Where a robot's neck leaves its shoulders, the body shell has a 96 mm round hole, and this part must cover it while turning ±90° with the head. Its seat is the 26 mm output face of an actuator 48 mm across, with a centring spigot 8 mm across and 2 mm high and four M3 threads on an 18 mm circle. The shell is domed, so the hole's edge lies about 10.5 mm below that seat at the sides and 11.8 mm in front and behind; the neck bracket, within 27 mm of the axis ahead and behind, is screwed down on top through it and passes 14 N m at most. Leads for the head's motor and for its sensors come up beside the actuator, one bundle behind and one in front, through bought grommets made for 16 mm holes in a 4 mm wall; indoor use, 200 a year.

It is a round dish on a turning axis, so it is turned, from 6061. The middle is a flat disc 4 mm thick, which suits the grommets and is clamped between actuator and bracket by the four M3 screws.

From there the rim slopes down to 108 mm diameter. It overlaps the hole by 6 mm all round and ends 9.5 mm below the seat. That is about 1 mm above the hole's edge at the sides and 2.3 mm in front and behind, so it does not rub. The shell falls away further under the rim, and the slit at its outer edge grows from about 1.5 mm at the sides to 3.5 mm in front and behind: the hole is hidden from above, but the slit can be seen from the rim's own height.

The two 16 mm cable holes sit 36.5 mm from the axis, in front and behind. Their inner edges, at 28.5 mm, clear both the actuator's 24 mm radius and the bracket's 27 mm. Their outer edges, at 44.5 mm, stay within the flat underside, which ends at 45 mm.

The model, in FreeCAD:

```python
"""Neck collar."""

import math

import FreeCAD as App
import Part
from FreeCAD import Vector

NECK_Z = 1414
CLEAR = {2: 2.4, 2.5: 2.9, 3: 3.4, 4: 4.5, 5: 5.5, 6: 6.6, 8: 9}
UNIT_OUT = {"circle": 18, "count": 4, "m": 3, "pilot": 8, "closer": 0}  # closer: degrees by which the screws close up, to leave the dowels room
COLLAR_T = 4
TORSO = ((986, 84, -74, 132, 4.5), (1000, 94, -81, 138, 4.5), (1030, 103, -85, 144, 4.5), (1085, 116, -91, 152, 4.5), (1155, 131, -96, 161, 4.2), (1215, 141, -96, 166, 4),
         (1290, 147, -93, 164, 3.6), (1330, 144, -87, 158, 3.4), (1356, 139, -77, 148, 3.2), (1378, 128, -57, 132, 3), (1393, 108, -24, 118, 2.6), (1401, 74, -6, 102, 2.3),
         (1404, 42, 12, 84, 2))
COLLAR_CABLE_R = 36.5
GROMMET_D = 16


def polar(radius, angle):
    return radius * math.cos(math.radians(angle)), radius * math.sin(math.radians(angle))


def pattern(bolts):
    half = bolts["count"] // 2
    return [polar(bolts["circle"] / 2, side + (k - (half - 1) / 2) * bolt_step(bolts)) for side in (90, 270) for k in range(half)]


def bolt_step(bolts):
    return 360 / bolts["count"] - bolts["closer"]


def spin(points):
    """Revolves a half section (radius, z) about z."""
    corners = [Vector(r, 0, z) for r, z in points]
    face = Part.Face(Part.makePolygon(corners + corners[:1]))
    return face.revolve(Vector(0, 0, 0), Vector(0, 0, 1), 360)


def pins(points, d, low, high):
    return [Part.makeCylinder(d / 2, high - low, Vector(x, y, low)) for x, y in points]


def collar_section():
    bore, low = UNIT_OUT["pilot"] / 2, TORSO[-1][0] + 0.5 - NECK_Z
    return [(bore, 0), (45, 0), (50, low), (54, low), (54, low + 5), (46, COLLAR_T), (bore, COLLAR_T)]


part = spin(collar_section())
part = part.cut(pins(pattern(UNIT_OUT), CLEAR[UNIT_OUT["m"]], 0, COLLAR_T))
part = part.cut(pins([(0, -COLLAR_CABLE_R), (0, COLLAR_CABLE_R)], GROMMET_D, 0, COLLAR_T))

result = part.removeSplitter()
Part.show(result)
```
